A pallet stacker stands on two hollow support legs, and this part closes the top and tip of one. It fits between two upright cheeks 128 mm apart, which follow its outline. Measured from the floor and the wheel's axle: the axle is 125 mm up and carries a wheel 250 mm in diameter and 80 mm wide. A frame post stands on the leg at 235 mm height, from 835 to 915 mm ahead of the axle. At the tip, 160 mm behind the axle, a 3.3 kg scanner is held by four M8 screws at ±42 mm across and at 107 and 197 mm height; its lead enters on the centreline at 200 mm. The wheel carries 10 kN, which bends the leg with 8.2 kN·m at its root. 120 are needed a year.

The cover is the leg's top flange as well as its lid, so it is one strip of 8 mm S235, laser-cut and folded, 128 mm wide to fit between the cheeks. It runs level at 235 mm from under the post. There its underside is at 227 mm, but the wheel reaches 250, so the strip climbs to 305 mm and leaves 47 mm above the tread. A 55 mm bevel then leads down to the upright tip, whose inside stays 27 mm behind the wheel.

Four bends with 12 mm inside radius make the whole shape, with no cross weld over the wheel. The 8 mm plate gives the scanner's M8 screws a full diameter of thread, so no nuts are needed inside the leg. A 22 mm hole on the centreline passes the lead with its grommet.

The model, in CadQuery:

```python
"""Leg cover. x counts from the middle of the leg, z from the floor, and y from the stacker's front toward the tip; the wheel's axle lies at y = 1630."""

import cadquery as cq

PLATE = 8
CHEEK = 12
PLATE_BEND = 12  # inside radius in 8 mm plate


def square(x, y):
    """The four corners of a hole pattern."""
    return [(-x, -y), (x, -y), (x, y), (-x, y)]


HALF = 750  # half the width of the whole stacker
SIDE_BOTTOM = 80
POST_W = 140
POST_IN = HALF - POST_W
LEG_IN = POST_IN - CHEEK
LEG_TOP = 235
LEG_TIP = 1790
COVER_FRONT = 680
LEG_ROOM = HALF - LEG_IN - 2 * CHEEK
HUMP_FOOT, HUMP_START, HUMP_TOP, TIP_BEVEL = 1390, 1500, 305, 55
LEG_LINE = [(LEG_TIP, SIDE_BOTTOM), (LEG_TIP, HUMP_TOP - TIP_BEVEL), (LEG_TIP - TIP_BEVEL, HUMP_TOP), (HUMP_START, HUMP_TOP), (HUMP_FOOT, LEG_TOP), (COVER_FRONT, LEG_TOP)]
LEG_CABLE_Z = 200
TIP_WAY = 22
REAR_SCANNER_Z = 152
REAR_HOLES = square(42, 45)


def bent_section(line, thickness, radius):
    """The section of a bent sheet that lies to the left of its mould line, as corners (x, y, rounding)."""
    points = [cq.Vector(*p) for p in line]
    normals = [cq.Vector(a.y - b.y, b.x - a.x).normalized() for a, b in zip(points, points[1:])]
    near, far = [], []
    for k, p in enumerate(points):
        before, after = normals[max(k - 1, 0)], normals[min(k, len(normals) - 1)]
        q = p + (before + after) * (thickness / (1 + before.dot(after)))
        radii = [radius + thickness, radius] if 0 < k < len(normals) else [0, 0]
        if before.cross(after).z < 0:
            radii.reverse()
        near.append((p.x, p.y, radii[0]))
        far.append((q.x, q.y, radii[1]))
    return near + far[::-1]


LEG_END = cq.Workplane(cq.Plane(origin=(0, LEG_TIP, REAR_SCANNER_Z), xDir=(1, 0, 0), normal=(0, 1, 0)))

corners = bent_section(LEG_LINE, PLATE, PLATE_BEND)
cover = (
    cq.Workplane("YZ")
    .workplane(offset=-LEG_ROOM / 2)
    .polyline([(y, z) for y, z, r in corners])
    .close()
    .extrude(LEG_ROOM)
)
for y, z, r in corners:
    if r > 0:
        cover = cover.edges(cq.selectors.NearestToPointSelector((0, y, z))).fillet(r)

cover = cover.copyWorkplane(LEG_END).pushPoints(REAR_HOLES).hole(8, PLATE)
cover = cover.copyWorkplane(LEG_END).pushPoints([(0, REAR_SCANNER_Z - LEG_CABLE_Z)]).hole(TIP_WAY, PLATE)

result = cover
```
